400 a year of this ring, please. It holds the upper end of a slit valve's stem bellows to the flange and seals there at 1e-7 mbar. The stem and its bellows must come out as a unit for service.

Datum: the flat seat in the flange, at the stem's axis, measuring downward.

The seat is the floor of a well 94 mm long, 71 wide and 40 deep, with 12 mm corners. It has M5 threads at x ±31, y ±25 mm and a 49 mm opening for the stem. The stem is 44 mm thick and sways 1.5 mm as the gate shuts. A 54 x 3 mm FKM O-ring makes the seal.

The bellows is of 0.1 mm stainless foil, 68 mm outside. Its top diaphragm lies 11 mm below the seat and is joined permanently at its outer edge. Air is outside, vacuum inside. The bake is at 150 °C.

The joint to the flange must open and the one to the bellows must not. The ring is therefore screwed over an O-ring above and edge-welded below. It is turned from 316L, which welds well.

The disc is 8 mm thick and 89 mm across. Two flats 69 mm apart leave 1 mm on each side in the 71 mm well. The screws sit √(31² + 25²) = 39.8 mm from the axis, so their 8.5 mm heads clear the bellows by 1.6 mm.

The O-ring groove starts at 54 mm diameter and is 4 mm wide and 2.3 deep. The cord is squeezed by 0.7/3 = 23%, and the ring then stops metal to metal on the flange.

The 49 mm bore leaves 2.5 mm round the stem, or 1 mm when it sways. A 3 mm high neck carries the weld lip, 68 mm across and 0.3 thick, thin enough to melt evenly with the foil.

The part in build123d (millimetres):

```python
"""Fixed ring."""

from build123d import *

STEM_BORE = 49
BELLOWS_OD = 68
LIP_T = 0.3
LIP_H = 3
NECK_D = 64
RING_T = 8
RING_D = 89
RING_FLATS = 69
RING_SCREWS = [(s * 31, t * 25) for s in (-1, 1) for t in (-1, 1)]
RING_SEAL, RING_GROOVE_W, RING_GROOVE_DEPTH = (54, 3), 4, 2.3
CLEAR = {3: 3.4, 5: 5.5, 6: 6.6, 8: 9, 10: 11}
UP, DOWN = (Align.CENTER, Align.CENTER, Align.MIN), (Align.CENTER, Align.CENTER, Align.MAX)


def make_ring(outer, inner, height, align=UP):
    with BuildPart() as ring:
        Cylinder(outer / 2, height, align=align)
        Hole(inner / 2)
    return ring.part


def weld_lip(z):
    with Locations((0, 0, z + LIP_H)):
        Cylinder(NECK_D / 2, LIP_H, align=DOWN)
        Cylinder(BELLOWS_OD / 2, LIP_T, align=DOWN)


with BuildPart() as ring:
    with BuildSketch():
        Circle(RING_D / 2)
        Rectangle(RING_D, RING_FLATS, mode=Mode.INTERSECT)
    extrude(amount=RING_T)
    weld_lip(RING_T)
    Hole(STEM_BORE / 2)
    add(make_ring(RING_SEAL[0] + 2 * RING_GROOVE_W, RING_SEAL[0], RING_GROOVE_DEPTH), mode=Mode.SUBTRACT)
    with Locations(*RING_SCREWS):
        Hole(CLEAR[5] / 2)

result = ring.part
```
